- Seals a flange socket to a machined aluminium face on a motor, against coolant spray and cutting oil.
- All sizes from the socket's centre: flange 44.5 mm square with rounded corners; four M3 screws on a 34.9 mm square, in blind threads; rear body 34.9 mm across, passing through the gasket.
- The face below is a rim round a pocket. At the middle of each side the pocket may reach 20 mm from the centre.
- Flange and face are flat and pulled together only by the four screws.
- Nothing may show beyond the flange. Warm, up to about 90 °C.
- Two a motor, so 12,000 a year.

Cutting oil rules out natural rubber and EPDM, which swell in it. Nitrile stands both oil and 90 °C, and flat sheet is cut on a steel-rule die.

The outline equals the flange, 44.5 mm square with R2.5 corners, because at mid-side the rim gives only 22.25 - 20 = 2.25 mm to seal on and none of it can be given away. The 37 mm hole clears the socket's body by about 1 mm all round, so the rubber cannot be pinched under it. Four 3.4 mm holes pass the screws. They need no seal of their own, since the threads are blind.

The sheet is 1 mm thick. Squeezed to 0.8 mm it fills the machining marks. No metal stop sets that squeeze, so the screws need a set torque.

The part in build123d (millimetres):

```python
"""Socket gasket."""

from build123d import *

CLEAR = {2: 2.2, 3: 3.4, 4: 4.5, 5: 5.5, 6: 6.6}
PEDESTAL_R = 2.5
SOCKET_W = 44.5
SOCKET_PITCH = 34.9
PANEL_HOLE = 37
GASKET_T = 1
SOCKET_HOLES = [(x * SOCKET_PITCH / 2, y * SOCKET_PITCH / 2) for x, y in ((1, 1), (-1, 1), (-1, -1), (1, -1))]

with BuildPart() as gasket:
    with BuildSketch():
        RectangleRounded(SOCKET_W, SOCKET_W, PEDESTAL_R)
        Circle(PANEL_HOLE / 2, mode=Mode.SUBTRACT)
        with Locations(*SOCKET_HOLES):
            Circle(CLEAR[3] / 2, mode=Mode.SUBTRACT)
    extrude(amount=GASKET_T)

result = gasket.part
```
